- Inside a prosthetic elbow's ball: holds the lifting strap's end, backs its track, and carries a lock actuator and friction wedge.
- Datum: elbow axis; x forward, y up, z across. Millimetres.
- Strap: 12 wide, pulls 690 N round a nylon skin, inner radius 29.05. Its 3.7 bead lies at x 30.1, y 4.85; a cover plate sits at x 32, with an M3 screw at y 10.
- Plate above: underside y 15.6; M3 screws at (x 21, z 3) and (20.5, -4.4), 2 mm dowel at (27.5, 3).
- Wedge: 5.4 wide at z -10.5, underside falling 20° forward from (23.4, 9.5), loaded 1.2 kN; its M3 screw runs along x at y 12.
- Actuator: 8 diameter, along z at (22, -3.9). Crank-stop pins, 2 diameter: (22.1, -9.9), (18.4, 0.9).
- Keep clear: radius 16; cheeks beyond z ±16; a pin, 8.4 diameter, along z at (-17, 10); the ball's wall above y 0, inner radius about the y axis 29.7 up to y 2 and 31 above. In front, skin and wall are open 12.6 wide from y -5 up to the plate.
- Greased, unsealed. 300 yearly.

Everything here reacts against the same plate, so one block saves joints. It is milled from 7075-T6.

The strap would press a thin nylon skin inward. An arch 12 mm wide and 6 mm thick, from radius 23 to 29, backs it and stands on the plate with a foot at each end. The screws and dowel are in the front foot; the rear one only bears.

The bead lies in a groove 4 mm wide, cut straight across the front to x 28.2. Its lower flank takes the pull. The strap leaves the groove over two edges, at x 31.4, y 3 and y 0, which would cut it under load if they were sharp. Both are rounded to 0.5 mm. That leaves 2.7 of the flank's 3.2 mm, which bear 690 N / (12 x 2.7 mm) = 21 MPa.

The front leg is solid back to x 16.5. That gives the actuator a reamed 8.05 mm bore with 1.5 mm of wall behind it, and room for the stop pins' blind holes.

A boss reaches sideways to z -13.9 under the wedge. It has the matching 20° ramp, and an M3 thread 4.8 mm long for the wedge's screw.

The model, in build123d:

```python
"""Anchor block. An arch under the whole of the strap's track, with both feet on the top plate. It carries the strap's end, the friction screw with its wedge, and the lock's actuator with its stops."""

import math
from collections import namedtuple
from build123d import *

def polar(r, angle, centre=(0, 0)):
    return centre[0] + r * math.cos(math.radians(angle)), centre[1] + r * math.sin(math.radians(angle))


Bore = namedtuple("Bore", "at along d depth kind sink blind", defaults=("drill", 0, False))
PITCH = {2: 0.4, 2.5: 0.45, 3: 0.5, 4: 0.7}
PRESS = 0.02
RUN = 0.05
DOWN, UP = (0, 0, -1), (0, 0, 1)
PLATE_Z = (15.6, 18.5)
ANCHOR_SCREWS, ANCHOR_DOWEL_AT, ANCHOR_DOWEL = [(21, -3), (20.5, 4.4)], (27.5, -3), (2, 6)
PAD_AT = (26.1, 10.5)
TRACK_R = 31.4
STRAP_T = 0.6
STRAP_SCREW_Y = 10
CLAMP_FACE = 35
BEAD_D, BEAD_GROOVE = 3.7, (3, 7)      # the strap's end, woven round a steel pin, and the heights of its groove's flanks
STRAP_EDGE_R = 0.5      # rounds the two edges over which the loaded strap leaves its groove
YOKE_R, YOKE_W, ANCHOR_BACK, FRICTION_BOSS, FRICTION_Y = (23, 29), 12, 16.5, (21.3, 27.5, 3, -13.9), 12      # the boss: its front, the front of its ramp, its underside and its end
WEDGE_X = (23.4, 27.9)
WEDGE_Y = (9.5, 14.6)
WEDGE_ANGLE = 20
LOCK_MOTOR_AT = (22, -3.9)
LOCK_MOTOR = (8, 20, 2.5)
LEVER_Z = (9.5, 12)
LEVER_L = 4.2
LEVER_R = (2.7, 2.2)
LEVER_ENDS = (240, 158)
LEVER_STOP, LEVER_STOP_R = (2, 10), 6      # a pin at each end of the lever's swing, and its distance from the actuator
LEVER_STOP_GAP = math.degrees(math.acos((LEVER_STOP_R ** 2 + LEVER_L ** 2 - (LEVER_R[1] + LEVER_STOP[0] / 2) ** 2) / (2 * LEVER_STOP_R * LEVER_L)))
LEVER_STOPS = [polar(LEVER_STOP_R, end + side * LEVER_STOP_GAP, LOCK_MOTOR_AT) for end, side in zip(LEVER_ENDS, (1, -1))]


def block(x, y, z, mode=Mode.ADD):
    add(Solid.make_box(x[1] - x[0], y[1] - y[0], z[1] - z[0], Plane((x[0], y[0], z[0]))), mode=mode)


def drilled(holes):
    """Cuts the holes. A thread stands at its major diameter; under a blind one the tap drill goes three pitches further."""
    tools = []
    for h in holes:
        r, pitch = h.d / 2, PITCH[h.d] if h.kind == "tap" else 0
        line = [(0, 0), *([(h.sink / 2, 0), (r, h.sink / 2 - r)] if h.sink else [(r, 0)]), (r, h.depth)]
        if h.blind and pitch:
            line += [(r - pitch / 2, h.depth), (r - pitch / 2, h.depth + 3 * pitch)]
        line.append((0, line[-1][1] + 0.6 * line[-1][0] * h.blind))
        tools.append(Plane(h.at, z_dir=h.along) * Solid.revolve(Face(Wire.make_polygon([(x, 0, z) for x, z in line])), 360, Axis.Z))
    add(tools, mode=Mode.SUBTRACT)


FRICTION_D = 3


def on_ramp(x):
    """A point on the anchor block's ramp, which the wedge climbs."""
    return x, WEDGE_Y[0] - (x - WEDGE_X[0]) * math.tan(math.radians(WEDGE_ANGLE))


CLAMP_SEAT, BEAD_AT, YOKE_NOSE = TRACK_R + STRAP_T, (TRACK_R + STRAP_T - BEAD_D / 2 - RUN, BEAD_GROOVE[0] + BEAD_D / 2), -4
GROOVE_FLOOR = BEAD_AT[0] - BEAD_D / 2 - RUN
ANCHOR_SIDE_HOLES = [*(Bore((x, PLATE_Z[0], -y), (0, -1, 0), 3, 8.4, "tap", blind=True) for x, y in ANCHOR_SCREWS),
                     Bore((ANCHOR_DOWEL_AT[0], PLATE_Z[0], -ANCHOR_DOWEL_AT[1]), (0, -1, 0), ANCHOR_DOWEL[0] - PRESS, 3.3, "ream", blind=True),
                     Bore((CLAMP_SEAT, STRAP_SCREW_Y, 0), (-1, 0, 0), 3, 6, "tap", blind=True),
                     Bore((FRICTION_BOSS[0] + 1, FRICTION_Y, -PAD_AT[1]), (-1, 0, 0), FRICTION_D, FRICTION_BOSS[0] + 1 - ANCHOR_BACK, "tap"),
                     *(Bore((*at, YOKE_W / 2), DOWN, LEVER_STOP[0] - PRESS, YOKE_W / 2 + LEVER_STOP[1] - LEVER_Z[1] + 0.2, "ream", blind=True) for at in LEVER_STOPS)]
ANCHOR_FACE_HOLES = [Bore((*LOCK_MOTOR_AT, -YOKE_W / 2), UP, LOCK_MOTOR[0] + RUN, YOKE_W, "ream")]

(inner, outer), top, (front, ramp, under, end) = YOKE_R, PLATE_Z[0], FRICTION_BOSS
with BuildPart() as p:
    with BuildSketch(Plane.XY.offset(-YOKE_W / 2)) as sketch:
        with BuildLine():
            outside = CenterArc((0, 0), outer, 180, 180 + math.degrees(math.asin(YOKE_NOSE / outer)))
            inside = CenterArc((0, 0), inner, 180, 180 - math.degrees(math.acos(ANCHOR_BACK / inner)))
            Polyline(outside @ 1, (TRACK_R, 0), (TRACK_R, BEAD_AT[1]), (CLAMP_SEAT, BEAD_GROOVE[1]), (CLAMP_SEAT, top), (ANCHOR_BACK, top), inside @ 1)
            Polyline(inside @ 0, (-inner, top), (-outer, top), outside @ 0)
        make_face()
        fillet(sketch.vertices().filter_by(lambda v: v.Y < -1), 3.2)
    extrude(amount=YOKE_W, dir=UP)
    with BuildSketch() as sketch:
        Polygon((ANCHOR_BACK, under), (ramp, under), on_ramp(ramp), on_ramp(front), (front, top), (ANCHOR_BACK, top), align=None)
        fillet(sketch.vertices().sort_by_distance((*on_ramp(front), 0))[0], 1.6)
    extrude(amount=end)
    block((GROOVE_FLOOR, CLAMP_FACE), BEAD_GROOVE, (-YOKE_W, YOKE_W), Mode.SUBTRACT)
    fillet(p.edges().filter_by(Axis.Z).filter_by(lambda e: abs(e.center().X - TRACK_R) < 0.01), STRAP_EDGE_R)
    drilled(ANCHOR_SIDE_HOLES + ANCHOR_FACE_HOLES)

result = p.part
```
